This arm carries the front left rotor of a 193 g folding quadcopter; 100,000 a year.

Datum: pivot axis and eye underside; s outward, t toward the folding side, z up.

- Pivot post 4 mm; deck at z = −0.2, thrust ribs at 6.3. A 4 × 1 mm O-ring on the post works at 0.8 mm height.
- Open, it points 28° forward of square; it folds 109° back against the body's side, 4 mm inboard of the pivot.
- A spring leaf's bump, radius 1.1 mm, holds both positions. The leaf's face is 6.1 mm inboard of the axis.
- Body stop: flank t = −4.7, about 9 mm out.
- Body shell over the root: lower edge at z = 6.5. With the arm folded, it crosses from about s = 18, t = −3.5 to s = 28, t = 8.5.
- Motor at s = 71.5, seat z = 3.1: base 15.2 mm, three M1.6 on a 10 mm circle, bell 17.6 mm from 3.5 mm up. Its leads carry a 9.5 × 4.4 mm plug; a key 1 mm wide on one long side makes it 5.05 mm across.
- Cover from below: screws at s = 25 and 55, t = −0.3, and 6 mm from the motor axis at ±60°.
- Load: 5 N at the motor against the stop.

The push on the stop governs the root: 5 N × 71.5 / 9 = 40 N. The rest can be light, so the arm is an ABS channel, injection moulded and open below, 11.3 mm wide with 1.1 mm walls. The leads lie inside it.

At the root, webs join a 6.3 mm hub to the flanks, and the top plate is thickened to 1.8 mm. The hub ends 0.6 mm above the eye's underside, which gives the O-ring its 0.8 mm. Two notches, 0.35 mm deep and 109° apart, take the leaf's bump.

A pad at s = 26.5 to 32 stands out to t = 8.1 to 8.9 and meets the body's side when folded. The motor sits in a shallow cup whose rim ends 0.9 mm below the turning bell. A 10.2 × 5.4 mm slot in its floor passes the plug; a width of 4.8 mm would clear the plug's body but be 0.25 mm too narrow for its key. The motor's screw heads, 3.2 mm across, still keep their full seat. At the eye, a narrow slit lets the leads be laid in sideways with the plug already on. Cored bosses take the cover's thread-forming screws.

The part in CadQuery (millimetres):

```python
"""Front left arm. The origin lies on the pivot axis, 37.9 mm below the eye's underside; x is s and y is t."""

import math
import cadquery as cq

SIDES = (1, -1)
DRAFT = 1.0
RIB_DRAFT = 0.6
PILOT = 1.3
BOSS = 3.8
ANGLE, FOLD, LENGTH, CUP, TONGUE, SCREWS = -28, 109, 71.5, 33.2, 37.9, (25, 55)
UNDER = [(9.5, 37.9), (18.5, 33.2), (60, 33.2)]
OVER, RISE = [(12, 44.2, 45.9), (62, 43.7, 45.4)], (28, 30)
ARM_OUT, ARM_IN, TONGUE_IN, TONGUE_H, ARM_WALL, COVER_T = -4.7, 6.6, 5.4, 6.3, 1.1, 1.0
EYE_R = 5.65
HUB_D = 6.3
POST_D = 4
PIVOT_PLAY = 0.2
RING_ROOM = 0.8
ROOT_END = 15
ROOT_WEB = 1.8
STEP_LINE, REST_PAD = [(16.6, -5.5), (29.3, 9)], (26.5, 32, 8.1)
CUP_R, CUP_NOSE, CUP_LEDGE, CUP_RIM_R, CUP_RIM, CUP_BORE_R, CUP_FLOOR = 9.8, 11.5, 7.3, 9.2, 10.4, 8.1, 7.8
GUARD_NOTCH, CUP_ROUND = (5, 2.4, 0.9), 0.7
ARM_SCREW_T, CUP_SCREW, LEAD_T = -0.3, (6, 60), 3.85
LEAD_SLIT, SKIRT_WEB, PLUG_SLOT = (2.3, 3.4), 118, (-7.6, 2.6, 2.7)
BUMP_R = 1.1
NOTCH = 0.35
MOTOR_PCD = 10

FLAT = TONGUE + TONGUE_H
FLOOR = CUP + CUP_FLOOR
HUB_END = TONGUE - PIVOT_PLAY + RING_ROOM
MOTOR = (LENGTH, 0)


def polar(radius, angle, centre=(0, 0)):
    return centre[0] + radius * math.cos(math.radians(angle)), centre[1] + radius * math.sin(math.radians(angle))


def rect(x0, x1, y0, y1):
    return [(x0, y0), (x1, y0), (x1, y1), (x0, y1)]


def outline(points, inset=0.0, z=0.0):
    """The edges of a closed outline through corners (x, y) or (x, y, radius), drawn inward by inset."""
    spots = [cq.Vector(p[0], p[1], z) for p in points]
    turn = math.copysign(1, sum(a.cross(b).z for a, b in zip(spots, spots[1:] + spots[:1])))
    bends = []
    for k, p in enumerate(points):
        a = (spots[k] - spots[k - 1]).normalized()
        b = (spots[(k + 1) % len(spots)] - spots[k]).normalized()
        corner = spots[k] + cq.Vector(0, 0, turn).cross(a + b) * (inset / (1 + a.dot(b)))
        if len(p) > 2:
            r = max(p[2] - inset * turn * math.copysign(1, a.cross(b).z), 0.2)
            half = math.acos(a.dot(b)) / 2
            bends.append((
                corner - a * (r * math.tan(half)),
                corner + (b - a).normalized() * (r * (1 / math.cos(half) - 1)),
                corner + b * (r * math.tan(half)),
            ))
        else:
            bends.append((corner,))
    edges = []
    for bend, following in zip(bends, bends[1:] + bends[:1]):
        if len(bend) > 1:
            edges.append(cq.Edge.makeThreePointArc(*bend))
        edges.append(cq.Edge.makeLine(bend[-1], following[0]))
    return edges


def lean(height, draft):
    return abs(height) * math.tan(math.radians(draft))


def drafted_corner(a, b):
    """The cone between two counterclockwise arcs about one upright axis."""
    low, high = a.arcCenter(), b.arcCenter()
    section = cq.Wire.makePolygon([low, a.startPoint(), b.startPoint(), high], close=True)
    sector = cq.Solid.revolve(section, [], math.degrees(a.Length() / a.radius()), low, high)
    return [face for face in sector.Faces() if face.geomType() == "CONE"]


def prism(points, z0, z1, draft, inset=0.0):
    """An outline extruded from z0 to z1. It narrows toward z1 by its draft. Flat flanks come out as planes and drafted corners as cones."""
    near, far = outline(points, inset, z0), outline(points, inset + lean(z1 - z0, draft), z1)
    faces = [cq.Face.makeFromWires(cq.Wire.assembleEdges(edges)) for edges in (near, far)]
    for a, b in zip(near, far):
        if a.geomType() == "CIRCLE":
            faces.extend(drafted_corner(a, b))
        else:
            flank = [a.startPoint(), a.endPoint(), b.endPoint(), b.startPoint()]
            faces.append(cq.Face.makeFromWires(cq.Wire.makePolygon(flank, close=True)))
    return cq.Workplane(obj=cq.Solid.makeSolid(cq.Shell.makeShell(faces)))


def peg(d, z0, z1, centre=(0, 0), draft=RIB_DRAFT, tip=None):
    """A round boss or hole, d across at z0, that narrows toward z1 by its draft or to the diameter tip."""
    base = cq.Plane(origin=(*centre, z0), xDir=(0.6, 0.8, 0), normal=(0, 0, z1 - z0))
    tip = tip or d - 2 * lean(z1 - z0, draft)
    return cq.Workplane(obj=cq.Solid.makeCone(d / 2, tip / 2, abs(z1 - z0)).moved(cq.Location(base)))


def cup_plan():
    s = LENGTH
    return [
        (s - CUP_R, -CUP_R, CUP_R - 0.2), (s + 6, -CUP_R, 10.5), (s + CUP_NOSE, -3.4, 5),
        (s + CUP_NOSE, 3.4, 5), (s + 6, CUP_R, 10.5), (s - CUP_R, CUP_R, CUP_R - 0.2),
    ]


def beam_plan():
    """A front arm has two pads on its inner side; the first meets the waist when the arm is folded."""
    end, (pad_from, pad_to, pad) = LENGTH - 4, REST_PAD
    return [
        (0, ARM_OUT), (end, ARM_OUT),
        (end, pad + 0.2), (end - 8.5, pad + 0.2), (end - 10.5, ARM_IN),
        (pad_to + 1, ARM_IN), (pad_to, pad + 0.8), (pad_from, pad), (pad_from - 2, TONGUE_IN),
        (0, TONGUE_IN),
    ]


def arm_top(drop=0.0):
    """All that lies under the arm's back: level on the tongue, then rising toward the inner side. The outside of a front arm slopes all along here, and arm_shape cuts its tongue level."""
    (s0, outer, inner), (s1, last, _) = OVER
    slope, end = (inner - outer) / (ARM_IN - ARM_OUT), LENGTH + 16
    low, high = (slope * (t - ARM_OUT) - drop for t in (-14, 14))

    # the sloping back, a side profile extruded across the arm and upward
    crest = [(RISE[1], outer)] if drop else [(-10, outer), (s0, outer)]
    crest += [(s1, last), (end, last)]
    profile = [cq.Vector(s, -14, z + low) for s, z in crest]
    profile += [cq.Vector(end, -14, 10), cq.Vector(crest[0][0], -14, 10)]
    back = cq.Workplane(obj=cq.Solid.extrudeLinear(
        cq.Wire.makePolygon(profile, close=True), [], cq.Vector(0, 28, 28 * slope)))
    if not drop:
        return back

    # the level tongue and the twisted rise from it to the back
    level = FLAT - drop
    tongue = cq.Workplane("XY", origin=(-10, -14, 0)).box(RISE[0] + 10, 28, level, centered=False)
    rise = (
        cq.Workplane("YZ", origin=(RISE[0], 0, 0))
        .polyline([(-14, 0), (14, 0), (14, level), (-14, level)])
        .close()
        .workplane(offset=RISE[1] - RISE[0])
        .polyline([(-14, 0), (14, 0), (14, outer + high), (-14, outer + low)])
        .close()
        .loft(ruled=True)
    )
    return tongue.union(rise).union(back)


def guard_notch(inset=0.0):
    plan = rect(LENGTH + CUP_NOSE - GUARD_NOTCH[2], LENGTH + 20, -GUARD_NOTCH[0] / 2, GUARD_NOTCH[0] / 2)
    return prism(plan, CUP + CUP_LEDGE - GUARD_NOTCH[1] - inset, 60, -DRAFT, -inset)


def arm_room(inset=ARM_WALL):
    """The wire channel, the inside of the eye and the room under the motor's floor."""
    return (
        prism(beam_plan(), CUP - 1, CUP + 18, DRAFT, inset)
        .union(peg(2 * (EYE_R - inset), TONGUE - 0.5, CUP + 18))
        .intersect(arm_top(inset))
        .cut(peg(2 * (CUP_RIM_R + 0.3 + inset), FLOOR - inset, CUP + 20, MOTOR, -DRAFT))
        .union(prism(cup_plan(), CUP - 1, CUP + CUP_LEDGE - inset, DRAFT, inset))
        .cut(guard_notch(inset))
    )


def cover_screws():
    """Plan position of each screw of the arm's cover."""
    return [(s, ARM_SCREW_T) for s in SCREWS] + [polar(CUP_SCREW[0], side * CUP_SCREW[1], MOTOR) for side in SIDES]


def lead_slot():
    """Where the motor's leads climb out of the eye, and the slit in the inner wall through which they are laid in with their plug on."""
    inner, outer = HUB_D / 2 + 0.05, LEAD_T + 0.7
    return (
        cq.Workplane("XY", origin=(0, 0, FLAT - 1.9))
        .polyline([(-7, inner), (3.5, inner), (3.5, outer - 0.35), (-0.5, outer), (-0.5, 7), (-7, 7)])
        .close()
        .extrude(4.9)
        .union(prism(rect(*LEAD_SLIT, LEAD_T, 7), TONGUE, FLAT + 3, -RIB_DRAFT, 0.05))
    )


def arm_root():
    """Hub, webs and spine that carry the stop's force round the pivot."""
    over_cover = TONGUE + COVER_T + 0.2
    channel, top = LEAD_T - 1.45, CUP + 18
    root = peg(HUB_D, FLAT, HUB_END)
    web = prism(rect(POST_D / 2, EYE_R + 2, -0.6, 0.6), HUB_END + 0.3, top, -RIB_DRAFT)
    for angle in (-180, -135, -90, -45, SKIRT_WEB):  # the last holds the skirt's free end beside the slit
        root = root.union(web.rotate((0, 0, 0), (0, 0, 1), angle))
    for t0, t1 in ((ARM_OUT - 1, ARM_OUT + ROOT_WEB + 0.5), (channel - ROOT_WEB, channel)):
        root = root.union(prism(rect(1.5, EYE_R + 2.2, t0, t1), HUB_END + 0.2, top, -RIB_DRAFT))
        root = root.union(prism(rect(1.5, ROOT_END, t0, t1), over_cover, top, -RIB_DRAFT, 0.02))
    for s in (EYE_R + 1.4, ROOT_END - 3.6):
        root = root.union(prism(rect(s - 0.7, s + 0.7, ARM_OUT, channel - 0.5), over_cover + 0.1, top, -RIB_DRAFT))
    spine = [
        (ROOT_END - 1, channel - 1.4), (SCREWS[0] - 0.5, ARM_SCREW_T - 0.5),
        (SCREWS[0] - 0.5, ARM_SCREW_T + 0.5), (ROOT_END - 1, channel - 0.4),
    ]
    return (
        root
        .union(prism(rect(-EYE_R, ROOT_END - 0.2, -EYE_R, channel - 0.2), FLAT - ROOT_WEB, top, -RIB_DRAFT))
        .union(prism(spine, over_cover + 0.8, top, -RIB_DRAFT))
    )


def arm_shape():
    inside = arm_root()
    for spot in cover_screws():
        inside = inside.union(peg(BOSS - 0.3, CUP + 2.5, CUP + 18, spot, -RIB_DRAFT))
    inside = inside.intersect(arm_room(0.5))

    step = [(-10, -10), (STEP_LINE[0][0], -10), *STEP_LINE, (-10, STEP_LINE[1][1])]
    cup = prism(cup_plan(), CUP, CUP + CUP_LEDGE, DRAFT).faces(">Z").edges().fillet(CUP_ROUND)
    underside = (
        cq.Workplane("XZ")
        .polyline([(-12, -20), (-12, TONGUE), *UNDER, (LENGTH + 20, CUP), (LENGTH + 20, -20)])
        .close()
        .extrude(20, both=True)
    )
    part = (
        prism(beam_plan(), CUP, CUP + 18, DRAFT)
        .union(peg(2 * EYE_R, TONGUE - 0.5, FLAT + 3))
        .intersect(arm_top())
        .cut(prism(step, FLAT, FLAT + 4, -20))
        .cut(peg(2 * (CUP_RIM_R + 0.3), CUP + CUP_RIM, 60, MOTOR, -DRAFT))
        .union(cup)
        .union(peg(2 * CUP_RIM_R, CUP + CUP_LEDGE - 0.5, CUP + CUP_RIM, MOTOR, DRAFT))
        .cut(peg(2 * CUP_BORE_R, FLOOR, 60, MOTOR, -DRAFT))
        .cut(guard_notch())
        .cut(arm_room())
        .union(inside)
        .cut(underside)
    )

    # pivot bore, the two notches of the detent, the way for the leads, and a slot in the motor's floor that passes its JST XH plug with the key
    part = part.cut(peg(POST_D + PIVOT_PLAY, FLAT + 1, TONGUE - 1, draft=-RIB_DRAFT))
    part = part.cut(peg(POST_D + PIVOT_PLAY + 0.6, HUB_END, HUB_END + 0.3, tip=POST_D + PIVOT_PLAY))
    for turned in (0, FOLD):
        notch = polar(EYE_R - NOTCH + BUMP_R, 180 - ANGLE - turned)
        part = part.cut(peg(2 * BUMP_R, TONGUE - 0.5, FLAT + 1, notch, -RIB_DRAFT))
        part = part.cut(peg(2 * BUMP_R + 0.6, TONGUE - 0.1, TONGUE + 0.6, notch, tip=2 * BUMP_R - 0.1))
    part = part.cut(lead_slot())
    plug_slot = (
        cq.Workplane("XY", origin=(LENGTH + (PLUG_SLOT[0] + PLUG_SLOT[1]) / 2, 0, FLOOR - 2.5))
        .rect(PLUG_SLOT[1] - PLUG_SLOT[0], 2 * PLUG_SLOT[2])
        .extrude(3.5)
        .edges("|Z")
        .fillet(0.6)
    )
    motor_screws = (
        cq.Workplane("XY", origin=(*MOTOR, FLOOR - 2.5))
        .polarArray(MOTOR_PCD / 2, 0, 360, 3)
        .circle(0.9)
        .extrude(3.5)
    )
    part = part.cut(plug_slot).cut(motor_screws)

    # cored holes for thread-forming screws, with their lead-in
    mouth = CUP + 2.5
    for spot in cover_screws():
        part = part.cut(peg(PILOT + 0.05, mouth, mouth + 4.5, spot))
        part = part.cut(peg(PILOT + 0.5, mouth, mouth + 0.3, spot, tip=PILOT - 0.05))
    return part


result = arm_shape()
```
